This is the main outer shell of an indoor guide robot, between its main deck and a round band that carries the head. It carries no load but its own weight and the knocks of passers-by.

Datum: robot's centre on the floor; x left, y rear, z up, mm.
- Foot: stands on a deck at z = 264, an oval of 446 x 514 centred at y = -8.
- Top: ends under a ring of 345 diameter at z = 625.
- Inside: round decks of radius 170 at z = 470 and 168 at z = 625.
- Rear: a hatch and a service panel need an opening 258 wide over the full height.
- Front: a camera window's frame needs a round-ended opening 204 wide, from 30 above to 45 below z = 520.
- Five sonar bezels at z = 312, at -90, -49, -131, 42 and 138 degrees from +x about (0, -8). Each has two 19.2 mm spigots, 26 apart.
- White, wiped clean daily. Ten a year.

A shell half a metre across, at ten a year, can't repay an injection mould. Vacuum forming needs one raised tool, and white ABS sheet brings its colour with it. I use a 3 mm wall.

Forming asks for a taper, and the neighbours supply it: the shell runs from the oval deck to the round ring and leans inward all the way up, so it lifts off the tool. The profile is slightly hollow, yet stays outside the decks.

All openings are cut after forming. The rear one is 258 mm wide and open at both ends, which leaves the shell a wide C that can be lowered over the frame. Each sonar gets two 20 mm holes; at 26 mm pitch they leave a 6 mm web between them, with 0.4 mm round the spigots. The top edge stops 0.8 mm short of the ring, because a formed and trimmed edge varies. The foot leaves 0.2 mm above the deck.

The model, in build123d:

```python
"""Cone."""

import math
from functools import cache
from build123d import *

BASE_Y, FULL = -8, 2.1
WALL = 3  # formed ABS
BOND, PLAY = 0.2, 0.8  # a glue line, and the play round a formed, printed or laser-cut edge
CONE_Z, BAND_Z, HEAD_Z = 264, 625, 787
CONE_ROWS = [(250, 225, 260, FULL, BASE_Y), (345, 209, 236, FULL, -6), (435, 194, 212, 2.08, -4), (525, 181, 189, 2.04, -2), (580, 175, 178, 2.02, -1), (640, 171, 171, 2, 0)]
HATCH_HALF = 127
SEAM = 2
WINDOW_Z = 520
WINDOW = (200, 48)
WINDOW_BROW = 4
WINDOW_CHIN = 19
WINDOW_RIM = 2
SONAR_Z = 312
SONAR_ANGLES = (-90, -49, -131, 42, 138)
SONAR_PITCH = 26
SONAR_HOLE = 20
SIDES = (1, -1)
X, Y, Z = Vector(1, 0, 0), Vector(0, 1, 0), Vector(0, 0, 1)
CUT = Mode.SUBTRACT


def polar(r, degrees):
    return r * math.cos(math.radians(degrees)), r * math.sin(math.radians(degrees))


def grid(pitch, at=(0, 0)):
    """The corners of a hole pattern; two holes if one pitch is 0."""
    return sorted({(at[0] + i * pitch[0] / 2, at[1] + j * pitch[1] / 2) for i in SIDES for j in SIDES})


def oval_point(a, b, n, y, degrees):
    c, s = polar(1, degrees)
    r = (abs(c / a) ** n + abs(s / b) ** n) ** (-1 / n)
    return Vector(r * c, y + r * s)


def loop(points):
    """A smooth closed curve."""
    way = ((points[1] - points[-1]) * 8 - points[2] + points[-2]) / 12
    return Wire([Edge.make_spline([*points, points[0]], [way, way], parameters=list(range(len(points) + 1)), scale=False)])


ROUND = range(90, 450, 10)


def oval(a, b, n=FULL, y=BASE_Y):
    return Face(loop([oval_point(a, b, n, y, t) for t in ROUND]))


def holes(points, d, plane=Plane.XY, depth=None):
    """Round holes along the plane's z: right through, or from the plane down to a depth."""
    with BuildSketch(plane) as sketch:
        with Locations(*points):
            Circle(d / 2)
    extrude(sketch.sketch, amount=depth or 400, dir=-plane.z_dir, both=not depth, mode=CUT)


def block(x, y, z, mode=Mode.ADD):
    """A box between the given limits."""
    with Locations((min(x), min(y), min(z))):
        Box(*(abs(b - a) for a, b in (x, y, z)), align=Align.MIN, mode=mode)


@cache
def cone_body(inset=0):
    """The cone as a solid, so far under its outer face."""
    return Solid.make_loft([Pos(0, 0, z) * oval(a - inset, b - inset, n, y).outer_wire() for z, a, b, n, y in CONE_ROWS])


def cone_skin(outer, inner, x, y, z):
    """The part of a layer of the cone that lies in a box."""
    with BuildPart() as p:
        block(x, y, z)
        add(cone_body(outer), mode=Mode.INTERSECT)
        add(cone_body(inner), mode=CUT)
    return p.part


@cache
def sonar_plane(degrees):
    """Tangent to the cone, with x level."""
    point, normal = cone_body().faces().sort_by(SortBy.AREA)[-1].find_intersection_points(Axis((0, BASE_Y, SONAR_Z), (*polar(1, degrees), 0)))[-1]
    return Plane(point, Z.cross(normal), normal)


def window_outline(grow=0, brow=WINDOW_BROW, chin=WINDOW_CHIN):
    """Seen from the front: two round ends, joined by arcs that bulge by brow and chin."""
    x, r = (WINDOW[0] - WINDOW[1]) / 2, WINDOW[1] / 2 + grow
    up, down = (2 * math.degrees(math.atan(bulge / x)) for bulge in (brow, chin))
    top, low = Vector(x, 0) + polar(r, 90 - up), Vector(x, 0) + polar(r, down - 90)
    with BuildSketch() as s:
        with BuildLine():
            for k in SIDES:
                ThreePointArc((k * top.X, top.Y), (k * (x + r), 0), (k * low.X, low.Y))
            ThreePointArc(top, (0, r + brow), (-top.X, top.Y))
            ThreePointArc(low, (0, -r - chin), (-low.X, low.Y))
        make_face()
    return s.face()


def window_plane(y):
    return Plane((0, y, WINDOW_Z), X, -Y)


with BuildPart() as p:
    add(cone_skin(0, WALL, (-300, 300), (-300, 300), (CONE_Z + BOND, BAND_Z - PLAY)))
    block((-HATCH_HALF - SEAM, HATCH_HALF + SEAM), (0, 300), (0, HEAD_Z), CUT)
    extrude(window_plane(0) * window_outline(WINDOW_RIM), amount=300, dir=-Y, mode=CUT)
    for angle in SONAR_ANGLES:
        holes(grid((SONAR_PITCH, 0)), SONAR_HOLE, sonar_plane(angle).offset(2), 10)

result = p.part
```
